- Driven link of a parallelogram robot finger. Datum: its palm axle, with x along the link and y toward the finger's inner side.
- Palm: 5 mm hardened axle between cheeks 18.4 mm apart.
- Crank: 9 mm wide, on the same axle, reaching 13.2 mm from it. It drives the link by a 3 mm pin at x = 10.
- Fingertip carrier: 9 mm wide, on a 5 mm pin at x = 57. It swings through 75° and, within the link's height, reaches up to 5.4 mm back from the pin toward the palm.
- Stop: with the finger fully open, a flat stop on the palm meets the link's back from x = 4 to 12, 5 mm behind the line through the pins.
- Load at x = 57: 160 N across the link and about 1,000 N along it, toward the palm.
- Workshop dust and knocks against the work.
- Quantity: 3,000 a year.

Crank and carrier both sit in the middle, so the link is forked at both ends. At 18 mm wide it leaves 0.2 mm beside each palm cheek. The forks are 9.2 mm wide, between two cheeks of 4.4 mm.

The hardest-worked section is at the drive pin's hole. There 160 N × 47 mm = 7.5 N·m bends two cheeks 9 mm high, which gives about 70 N/mm², and the thrust along the link adds about 20. The drive pin passes 160 × 57 / 10 = 912 N, or 35 N/mm² on its holes. 7075-T6 leaves a wide margin for knocks.

Between the forks I mill pockets from the inner side. They leave a 3.5 mm web along the back and a 3 mm rib across. The back is straight, so it lies flat on the stop near the axle. It ends in a square heel at the fingertip's end, clear of the stop.

It is milled from flat bar in three set-ups and hard anodised black against wear. The pin holes are 0.05 mm over their pins, of which the anodising takes half.

The part in CadQuery (millimetres):

```python
"""Outer link. A channel with a rib, forked at both ends; its open side looks toward +y."""

import math
import cadquery as cq

LEAD_IN = 0.3
LINK_L = 57
LINK_W = 18
FORK = 9.2
OUTER_T = 9
OUTER_EYE = 10
OUTER_BACK, HEEL_ROUND = OUTER_EYE / 2, 1  # the outer link's back is straight, and ends in a square heel
PIN_D = 5
DRIVE_PIN_D = 3
DRIVE_PIN_X = 10
PIN_PLAY = 0.05  # on the bought pins, before hard anodising takes 0.025 of it
OUTER_FORKS, OUTER_POCKETS = ((-8, 16.5, FORK), (LINK_L - 7, LINK_L + 8, FORK)), ((10, 36, FORK), (39, LINK_L, FORK))  # from and to along the link, width
OUTER_WEB = 3.5
CORNER = 2.2
INNER_HOLES = ((0, PIN_D + PIN_PLAY), (LINK_L, PIN_D + PIN_PLAY))
OUTER_HOLES = (*INNER_HOLES, (DRIVE_PIN_X, DRIVE_PIN_D + PIN_PLAY))


def pin_hole(d, length):
    """Right through a piece that lies about z = 0, with a lead-in at each end."""
    r, end = d / 2, length / 2
    return (
        cq.Workplane("XZ")
        .polyline([(0, -end), (r + LEAD_IN, -end), (r, LEAD_IN - end), (r, end - LEAD_IN), (r + LEAD_IN, end), (0, end)])
        .close()
        .revolve(360, (0, 0), (0, 1))
    )


def outer_body():
    """The back is straight from eye to eye, and runs on into the heel."""
    r = OUTER_EYE / 2
    top = OUTER_T - OUTER_BACK
    dx = math.sqrt(r**2 - top**2)
    return (
        cq.Workplane("XY", origin=(0, 0, -LINK_W / 2))
        .moveTo(0, -OUTER_BACK)
        .lineTo(LINK_L + r, -OUTER_BACK)
        .lineTo(LINK_L + r, 0)
        .threePointArc((LINK_L, r), (LINK_L - dx, top))
        .lineTo(dx, top)
        .threePointArc((-r, 0), (0, -OUTER_BACK))
        .close()
        .extrude(LINK_W)
        .edges("|Z")
        .edges(cq.selectors.BoxSelector((1, 1, -LINK_W), (LINK_L - 1, r, LINK_W)))
        .fillet(6)
        .edges("|Z").edges(">X").edges("<Y")
        .fillet(HEEL_ROUND)
    )


def slot(low, high, width, y, depth):
    return (
        cq.Workplane("XZ", origin=((low + high) / 2, y, 0))
        .rect(high - low, width)
        .extrude(-depth)
        .edges("|Y")
        .fillet(CORNER)
    )


link = outer_body()
for low, high, width in OUTER_FORKS:
    link = link.cut(slot(low, high, width, -OUTER_T, 2 * OUTER_T))
for low, high, width in OUTER_POCKETS:
    link = link.cut(slot(low, high, width, OUTER_WEB - OUTER_BACK, OUTER_T))
for x, d in OUTER_HOLES:
    link = link.cut(pin_hole(d, LINK_W).translate((x, 0, 0)))

result = link
```
